- Purpose: the hinge pin between a side bar and the base of a folding warning triangle. The bar must turn by hand yet stay where it is left.
- Stack, measured from the underside of the head:
  - wave washer, 12 mm across, 6.2 mm bore, 1.3 mm high free, 250 N/mm, to be held at 0.85 mm
  - thrust washer, 0.5 mm, 6 mm bore
  - plastic side bar, 5.5 mm, 6 mm hole
  - plastic boss floor, 3 mm, hole 6 mm or a little more
  - steel washer, 9 mm across, 0.8 mm thick, 4.3 mm bore, in a 9.3 mm recess
- The far end is reached only through that recess.
- Used wet, stored for years.
- 400,000 a year, two per triangle.

The drag in the hinge depends on how far the wave washer is squeezed, so the rivet must set that height itself. A 5.8 mm shoulder does it: 0.85 + 0.5 + 5.5 + 3 = 9.85 mm long. Its step lands on the steel washer, and however hard the tail is rolled, the spring stays at 0.45 mm × 250 N/mm = 112 N.

The tail is 4 mm, through the 4.3 mm bore. Its end is hollow, 2.6 mm, so that it rolls outward to 6.5 mm at low force and fits inside the 9.3 mm recess. The steel washer keeps that roll off the plastic.

The head is 12.5 mm across, enough to cover the wave washer, and 1.5 mm thick with a rounded edge. That is 2.2 times the shoulder's diameter, which soft C10C steel can take in cold heading. Zinc plating protects it from the wet.

CAD program (CadQuery, mm):

```python
"""Pivot rivet, drawn as set: its tail is already rolled over the steel washer."""

import cadquery as cq

BAR_T = 5.5
PIVOT_HOLE = 6
SINK_FLOOR = 3
RIVET_WASHER = (9, 4.3, 0.8)  # ISO 7089 M4
THRUST_WASHER = (12, 6, 0.5)  # DIN 988
WAVE_H = 0.85  # as fitted; free it is 1.3 high, so it presses with 110 N and takes up tolerances
RIVET_D, TAIL_D, TAIL_BORE = PIVOT_HOLE - 0.2, 4, 2.6
HEAD_D, HEAD_T, HEAD_R = 12.5, 1.5, 1.2
CURL_D, CURL_T, CURL_R = 6.5, 0.7, 0.5
PIVOT_GRIP = WAVE_H + THRUST_WASHER[2] + BAR_T + SINK_FLOOR


def turned(profile):
    """A body of revolution about z, from (radius, z) corners."""
    return cq.Workplane("XZ").polyline(profile).close().revolve(360, (0, 0, 0), (0, 1, 0))


grip = PIVOT_GRIP
plate = RIVET_WASHER[2]

curl = grip + plate
body = (
    turned([(0, -HEAD_T), (HEAD_D / 2, -HEAD_T), (HEAD_D / 2, 0), (RIVET_D / 2, 0), (RIVET_D / 2, grip),
            (TAIL_D / 2, grip), (TAIL_D / 2, curl), (CURL_D / 2, curl), (CURL_D / 2, curl + CURL_T),
            (TAIL_BORE / 2, curl + CURL_T), (TAIL_BORE / 2, curl), (0, curl)])
    .faces("<Z").edges().fillet(HEAD_R)
    .faces(">Z").edges().fillet(CURL_R)
)

result = body
```
